Customers of our tracked robot put their own controller on a tray in the middle of the hull. Boxes are up to 170 mm wide, 120 mm long and 5 kg, and must be held without drilling them.

Datum: hull centre at the tray's underside, x across, y rearward, z up. The tray lies on two rails, from x ±88 to ±112. Fixings pass down into them at (±98, ±70). Four M8 clamp bolts pass down into the rails at (±98, -17) and (±98, 95).

The hull's front wall has its outer face at y -112 and is cut away 228 mm wide, down to z 0, to let the tray in. The rear bulkhead's inner face is at y 110.1, with M5 threads at x -87, 0 and 87, z 13. Legs on both sides leave 227 mm at z 21. Battery and driver lie below, so the tray comes out for service. The battery's steel strap is only 2.2 mm under the tray. Rain and mud reach it. 600 a year.

A removable shelf at 600 a year suits laser-cut, folded sheet: 1.9 mm S355, coated. It is 226 mm wide and 222 mm long. Flanges 21 mm high on both sides and at the rear stiffen it; the front stays flat and slides in through the wall's opening. The rear flange takes three M5 screws into the bulkhead.

Twelve slots, 80 x 9 mm in two columns at 28 mm pitch, let flat straps up to 1.5 mm thick hold boxes of many sizes and let water out. They are not for screws: a head or nut under the tray would catch on the front wall and on the battery's strap, and a long screw could pierce the battery. With straps under it, the tray must be lifted 1.5 mm to slide in over the front wall; the legs then still leave 226.4 mm for its 226. The outer ends of four slots also take the rail fixings, so these need no holes of their own. The clamp bolts have 9 mm holes, of which the front two run into a slot.

Between the rails, 49 N at mid-span gives 49 x 176 / 4 = 2.2 N m. Even on the 168 mm of sheet left across the slots, that is only 21 MPa.

The part in CadQuery (millimetres):

```python
"""Tray."""

import cadquery as cq

SHEET = 1.9
BEND_R = SHEET
RELIEF, CORNER_GAP, FLANGE_CORNER = 2, 0.4, 3  # at the corners of folded pans
CLEAR = {3: 3.2, 4: 4.5, 5: 5.5, 6: 6.6, 8: 9, 12: 12.5}  # clearance holes by screw size
HULL_Y = 112
HOLE_PITCH = 87
TRAY_W, TRAY_Z, TRAY_H = 226, 138, 21
SLOT_ROWS = 6
TRAY_SLOT, TRAY_SLOT_GRID = (80, CLEAR[8]), (128, 28)
TRAY_SCREW_GRID, TRAY_FLANGE_SCREW_Z = (196, (SLOT_ROWS - 1) * TRAY_SLOT_GRID[1]), 151
CLAMP_HOLE_GRID = (TRAY_SCREW_GRID[0], 4 * TRAY_SLOT_GRID[1])
CLAMP_Y = 39  # middle of the four clamp bolts
CLAMP_FIXINGS = [(i * CLAMP_HOLE_GRID[0] / 2, CLAMP_Y + j * CLAMP_HOLE_GRID[1] / 2) for i in (-1, 1) for j in (-1, 1)]
SIDES = (-1, 1)


def block(width, length, high, front, bottom):
    """Block centred on x, from its front and bottom faces."""
    return cq.Workplane("XY", origin=(0, front, bottom)).box(width, length, high, centered=(True, False, False))


def pan(width, front, rear, high):
    """Floor on z = 0 with flanges up at both sides and at the rear."""
    x, y, bend = (width - SHEET) / 2, rear - SHEET / 2, BEND_R + SHEET
    length = rear - bend - RELIEF - front
    sides = (
        block(width, length, high, front, 0)
        .edges("|Y and <Z").fillet(bend)
        .cut(block(width - 2 * SHEET, length, high, front, SHEET).edges("|Y and <Z").fillet(BEND_R))
    )
    back_width = width - 2 * (bend + RELIEF)
    back = (
        block(back_width, rear - front, high, front, 0)
        .edges("|X and <Z and >Y").fillet(bend)
        .cut(block(back_width, rear - SHEET - front, high, front, SHEET).edges("|X and <Z and >Y").fillet(BEND_R))
    )
    # above the reliefs the flanges close the corners
    upper = cq.Workplane("XY").workplane(offset=bend + RELIEF)
    upper_high = high - bend - RELIEF
    rear_flange = upper.center(0, y).rect(width - 2 * (SHEET + CORNER_GAP), SHEET).extrude(upper_high)
    side_flanges = (
        upper.pushPoints([(side * x, (front + rear) / 2) for side in SIDES])
        .rect(SHEET, rear - front)
        .extrude(upper_high)
    )
    return (
        sides.union(back)
        .union(rear_flange)
        .union(side_flanges)
        .edges("|X and <Y and >Z").fillet(FLANGE_CORNER)
    )


blank = pan(TRAY_W, -HULL_Y, HULL_Y - SHEET, TRAY_H)
slots = cq.Workplane("XY").rarray(*TRAY_SLOT_GRID, 2, SLOT_ROWS).slot2D(*TRAY_SLOT).extrude(SHEET)
clamp_holes = cq.Workplane("XY").pushPoints(CLAMP_FIXINGS).circle(CLEAR[8] / 2).extrude(SHEET)
flange_holes = (
    cq.Workplane("XZ", origin=(0, HULL_Y, TRAY_FLANGE_SCREW_Z - TRAY_Z))
    .rarray(HOLE_PITCH, 1, 3, 1)
    .circle(CLEAR[5] / 2)
    .extrude(2 * SHEET)
)
tray = blank.cut(slots).cut(clamp_holes).cut(flange_holes)

result = tray
```
